All of a robot arm's connections enter through this removable panel at the back of its base, which has a 116 x 168 mm opening and M4 threads at (±66, 0) and (±66, ±88), measured in mm from the opening's centre. It carries a power socket at (-4, 27), body 33 x 80, with four M4 on 32 x 103; a round encoder socket at (42, 27), body 20, with four M3 on 22 x 22; M12 fittings for air and tool signals at (-46, 27) and (-46, -9); an M5 earth stud at (-46, -47); and, inside, a circuit board on four press-in pillars of 4.2 mm, on 76 x 54 about (11, -49). The encoder leads' screens are earthed through the pillars. A foam gasket seals it; plugs are pushed and pulled by hand, and 400 are built a year.

The panel has to conduct, hold pressed-in pillars and take the push of the plugs, so I use 2 mm DC01 steel. It is flat and full of holes, which suits the laser. Tumbling takes off the burrs before painting, and the earth contacts are masked.

At 144 x 194 mm it overlaps the opening by 14 mm at the sides and 13 mm at top and bottom. That leaves room for the gasket and the six fixing screws. The corners have a 5 mm radius.

The power socket's window is 35 x 82 mm and the encoder socket's hole 20.4 mm, so both bodies drop in with a little play and their own screws place them. The fittings get 12.2 mm holes. The pillar holes are 4.2 mm, the pillars' own size, in which a plain pillar would not grip. So I use self-clinching ones, whose heads are pressed into the steel round the hole, hold there and make contact with the metal. Their holes must come out between 4.20 and 4.28 mm, closer than the laser's usual ±0.1 mm, so they get that tolerance on the drawing.

The part in FreeCAD (millimetres):

```python
"""Rear panel."""

import FreeCAD as App
import Part
from FreeCAD import Vector

SHEET_T = 2
PANEL_Z = 130
PANEL = (144, 194)
FITTING_Y = -46
FITTING_Z = (157, 121)
EARTH_Z = 83
SOCKET_Y, ENCODER_SOCKET_Y, SOCKET_Z = -4, 42, 157
SOCKET_HOLES = (32, 103)
SOCKET_CUT = (35, 82)
ENCODER_SOCKET_HOLES = 22
ENCODER_SOCKET_CUT = 20
BOARD_AT = (11, 81)
BOARD_HOLES = (76, 54)


def rect(a0, a1, b0, b1, r):
    box = Part.makeBox(a1 - a0, b1 - b0, SHEET_T, Vector(a0, b0, 0))
    return box.makeFillet(r, [e for e in box.Edges if e.BoundBox.ZLength > SHEET_T / 2])


def disc(a, b, r):
    return Part.makeCylinder(r, SHEET_T, Vector(a, b, 0))


CLEARANCE = {3: 3.4, 4: 4.5, 5: 5.5}


def grid(a, b, across, along):
    return [(a + i * across / 2, b + j * along / 2) for i, j in ((1, 1), (-1, 1), (-1, -1), (1, -1))]


z, (wide, long) = SOCKET_Z - PANEL_Z, SOCKET_CUT

PANEL_FIX = [(a, b) for a in (-66, 66) for b in (-88, 0, 88)]
SOCKET_FIX = grid(SOCKET_Y, z, *SOCKET_HOLES)
ENCODER_SOCKET_FIX = grid(ENCODER_SOCKET_Y, z, ENCODER_SOCKET_HOLES, ENCODER_SOCKET_HOLES)
BOARD_FIX = grid(BOARD_AT[0], BOARD_AT[1] - PANEL_Z, *BOARD_HOLES)
EARTH_STUD = [(FITTING_Y, EARTH_Z - PANEL_Z)]

STANDOFF_D = 4.2

windows = [
    rect(SOCKET_Y - wide / 2, SOCKET_Y + wide / 2, z - long / 2, z + long / 2, 3),
    disc(ENCODER_SOCKET_Y, z, ENCODER_SOCKET_CUT / 2 + 0.2)]
windows += [disc(FITTING_Y, at - PANEL_Z, 6.1) for at in FITTING_Z]
windows += [disc(a, b, STANDOFF_D / 2) for a, b in BOARD_FIX]
windows += [
    disc(a, b, CLEARANCE[m] / 2)
    for points, m in ((PANEL_FIX, 4), (SOCKET_FIX, 4), (ENCODER_SOCKET_FIX, 3), (EARTH_STUD, 5))
    for a, b in points]

result = rect(-PANEL[0] / 2, PANEL[0] / 2, -PANEL[1] / 2, PANEL[1] / 2, 5).cut(windows)
Part.show(result)
```
